This is the lower half of a wooden capstan head on a table model. Push bars plug into eighteen sockets round the head, and the disc passes their turning effort to the barrel beneath.

From the barrel's top face and axis:
- The joint with the upper half is at 12 mm.
- The bars are 9.7 x 10.7 mm. Over their last 17 mm they taper to 7 mm wide, and they end at 27 mm radius. Their sockets are 11 mm high, with floors alternately at 5 and 8 mm.
- The barrel's core, 29.9 mm in diameter, rises through the disc.
- A steel crown surrounds it at 59.5 mm radius. Eighteen M2 bolts pass at 53 mm radius, midway between bars.
- The barrel has pilot holes for 3 mm wood screws at 36 mm radius, in line with two opposite bars.
- Torque 1 N m; humidity 40 to 65 %.
- 25 a year.

The sockets taper and are blind, so they are routed from the joint face, partly in this disc and partly in its partner. That makes the disc 12 mm thick, with slots alternately 7 and 4 mm deep.

Each slot follows the bar's taper, so the bar wedges on its sides. It runs 3 mm past the bar's end, which keeps the bar off the floor and leaves room for 2 mm corners. Eighteen slots crowd together there: about 2.3 mm of wood remains between neighbours, and 8.5 mm to the 31 mm bore.

No clear space is left for screw heads on top, so two countersunk screws go through socket floors and vanish under the bars. Glue to the barrel shares the torque.

The material is cherry, turned and then slotted. It can move 1.1 % across the grain, so the radius is 58.8 mm, 0.7 mm inside the crown, and the M2 bolts have 3 mm holes.

The part in CadQuery (millimetres):

```python
"""Lower head disc."""

import cadquery as cq

EASE = 0.3  # play of a dry fit in wood or laser-cut steel
CORNER = 2  # inside corners left by the router
CLEAR = {1.2: 1.4, 2: 2.2, 2.5: 2.7, 3: 3.2}  # clearance drills
SINK = {2: 4.5, 2.5: 5, 3: 6}  # countersinks
SCREW_R = 36
HEAD_R = 62.5
DISC_R = 59.5
HOOP_H = 7
WINDOW_H = 14
FLANGE_T = 2
BOLT_R = 53
DISC_BORE = 31
WOOD_R, BOLT_HOLE = DISC_R - 0.7, 3  # the discs swell and shrink 1.1% inside the crown and round the bolts
DISC_H = HOOP_H + WINDOW_H / 2 - FLANGE_T
SOCKET_W, SOCKET_H, SOCKET_LOW = 10, 11, WINDOW_H / 2
BAR_L = 112
BAR_W = SOCKET_W - EASE
WEDGE_W, WEDGE_L, WEDGE_BITE, WEDGE_ROOM = 7, 17, 0.04, 3  # the root tapers and wedges in its socket, short of the floor
LOWER_REACH = 139  # radius of the bars' outer ends
LOWER = {"sockets": 18, "root": LOWER_REACH - BAR_L, "below": (SOCKET_LOW, SOCKET_H - SOCKET_LOW)}
FLOOR_SCREWS = [(x, 0, DISC_H - depth) for x, depth in zip((SCREW_R, -SCREW_R), LOWER["below"])]  # sunk in two sockets of the lower head


def socket_plan(barrel):
    """A socket from above: parallel at its mouth, then tapered like the bar's root."""
    slope, seat = (BAR_W - WEDGE_W) / 2 / WEDGE_L, (WEDGE_W - WEDGE_BITE) / 2
    side = [(barrel["root"] - WEDGE_ROOM, seat - slope * WEDGE_ROOM), (barrel["root"] + (SOCKET_W / 2 - seat) / slope, SOCKET_W / 2),
            (HEAD_R + 2 * CORNER, SOCKET_W / 2)]
    points = [(x, -y) for x, y in side] + side[::-1]
    return cq.Sketch().polygon(points + points[:1]).vertices("<X").fillet(CORNER)


barrel = LOWER

disc = (
    cq.Workplane("XY")
    .circle(WOOD_R)
    .circle(DISC_BORE / 2)
    .polarArray(BOLT_R, 180 / barrel["sockets"], 360, barrel["sockets"])
    .circle(BOLT_HOLE / 2)
    .extrude(DISC_H)
)

# Half of each bar socket, cut from the joint face
slots = [
    cq.Workplane("XY", origin=(0, 0, DISC_H - depth)).placeSketch(socket_plan(barrel)).extrude(depth)
    for depth in barrel["below"]
]
for k in range(barrel["sockets"]):
    disc = disc.cut(slots[k % len(slots)].rotate((0, 0, 0), (0, 0, 1), k * 360 / barrel["sockets"]))

for x, y, z in FLOOR_SCREWS:
    disc = (
        disc.copyWorkplane(cq.Workplane("XY", origin=(0, 0, z)))
        .pushPoints([(x, y)])
        .cskHole(CLEAR[3], SINK[3], 90, depth=z)
    )

result = disc
```
